Two levers in an ultra-high-vacuum gate valve are driven by a crosshead that moves 56 mm up and down, and each lever needs a roller on its crank pin to run in the crosshead's slot; 300 valves a year take 600. Measured from the lever's inner face, the hardened steel pin, 7.95 mm in diameter, has its clip at 6.1 mm, and the 14 mm thick stainless crosshead begins at 1 mm, with a slot 14 mm high and 5 mm of flat face above and below it. The roller carries up to 1.8 kN across the pin, shifts 8.6 mm along the slot and back in each stroke, must keep the crosshead from rubbing on the lever, and works without oil or grease in a body baked at 150 °C.

With no lubricant allowed, the roller is phosphor bronze, which runs dry on the steel pin. It is a plain turned piece, tumbled to take off the burrs.

The 8 mm bore has 0.05 mm of play on the pin, and the 13.95 mm outside has the same in the slot, so little of the stroke is lost. A length of 5.8 mm leaves 0.3 mm of end play before the clip. On the pin the pressure is 1,800 N/(8 × 5.8 mm) = 39 MPa.

A rim at one end, 18 mm across and 0.6 mm thick, lies in the 1 mm gap between lever and crosshead. It overlaps the crosshead's face by 2 mm above and below the slot. If the crosshead drifts sideways it meets bronze, and stays 0.6 mm off the lever instead of rubbing steel on steel.

The roller bears on the slot along a line only, so wear there is to be tested.

CAD program (CadQuery, mm):

```python
"""Roller. z = 0 is the end at the clip; the rim, at the top, lies next to the lever."""

import cadquery as cq

RUN = 0.05
PIN_D = 8
ROLLER_D = 14
ROLLER_W = 5.8
ROLLER_RIM = (18, 0.6)

result = (
    cq.Workplane("XY")
    .circle((ROLLER_D - RUN) / 2)
    .circle(PIN_D / 2)
    .extrude(ROLLER_W)
    .union(
        cq.Workplane("XY", origin=(0, 0, ROLLER_W - ROLLER_RIM[1]))
        .circle(ROLLER_RIM[0] / 2)
        .circle(PIN_D / 2)
        .extrude(ROLLER_RIM[1])
    )
)
```
